At the bucket end of a tilt cylinder, this part joins the rod to a 35 mm pin between ears 53 mm apart. Distances are from the pin's centre. The pin turns in a hardened bushing, 44.09 mm outside and 52 mm long. At each end of the bushing sits a dust seal, 62 mm outside and 6 mm wide, whose lip must stand 1 mm proud to run on the ear. The 38.1 mm rod arrives square to the pin; its end is pointed, with a 5.9 mm pip that ends at 34.5 mm. When the cylinder closes, the head's wiper comes to 55 mm. Loads are 107 kN of push and 84 kN of pull, repeated all day in grit. The pin is greased through an M8 x 1 nipple. The order is for 500 a year.

It must weld well to the rod, so I take S355 and turn it from bar, 75 mm in diameter and 52 mm wide. Beside the bushing, 1,397 mm² carry the pull at 60 MPa, before the ring's bending is added.

A 6 mm hole, 3 mm deep, takes the rod's pip and centres it for welding. The bushing's seat, 44 mm H7, is bored after the weld has cooled, together with the two seal recesses. These are 5 mm deep, which leaves the lips 1 mm proud.

The grease hole is the weak spot. At the crown, opposite the rod, the pull bends the ring and would open a crack at the hole. I move it 45° round, where the bending is least. By my estimate it is then just inside the fatigue limit, which a test has to confirm.

CAD program (FreeCAD, mm):

```python
"""Rod eye."""

import FreeCAD as App
import Part
from FreeCAD import Vector

GREASE = 8
GREASE_SINK = 9.5
EYE_D = 75
EYE_W = 52
EYE_CHAMFER = 3.5
EYE_BAND = 3
EYE_BORE, DUST_D = 44, 62
EYE_GREASE_ANGLE = -45  # degrees from the crown, which the pull bends; at this angle it bends the ring least
DUST_DEPTH = 5
PIP = 6
PIP_L = 3
EYE_FACE, EYE_SEAT = EYE_W / 2, EYE_D / 2 - PIP_L
EYE_OUT = [(EYE_FACE - EYE_CHAMFER - EYE_BAND, EYE_D), (EYE_FACE - EYE_CHAMFER, EYE_D - 1), (EYE_FACE, EYE_D - 1 - 2 * EYE_CHAMFER)]
EYE_IN = [(EYE_FACE - DUST_DEPTH - 0.5, EYE_BORE), (EYE_FACE - DUST_DEPTH, EYE_BORE + 1), (EYE_FACE - DUST_DEPTH, DUST_D),
          (EYE_FACE - 0.5, DUST_D), (EYE_FACE, DUST_D + 1)]


def section(outside, inside):
    """Half section of a round piece; both outlines run toward +x."""
    points = [Vector(x, d / 2, 0) for x, d in inside + outside[::-1]]
    return Part.Face(Part.makePolygon(points + points[:1]))


def both_ends(outline):
    return [(-x, d) for x, d in outline[::-1]] + outline


eye = section(both_ends(EYE_OUT), both_ends(EYE_IN)).revolve(Vector(0, 0, 0), Vector(1, 0, 0), 360)
eye = eye.cut(Part.makeCylinder(PIP / 2, EYE_D, Vector(0, 0, EYE_SEAT)))

# grease hole
grease_dir = App.Rotation(Vector(1, 0, 0), 180 + EYE_GREASE_ANGLE).multVec(Vector(0, 0, 1))
eye = eye.cut(Part.makeCylinder(GREASE / 2, EYE_D, Vector(0, 0, 0), grease_dir))
sink_tip = grease_dir * (EYE_D / 2 - GREASE_SINK / 2)
eye = eye.cut(Part.makeCone(0, GREASE_SINK, GREASE_SINK, sink_tip, grease_dir))

result = eye
Part.show(result)
```
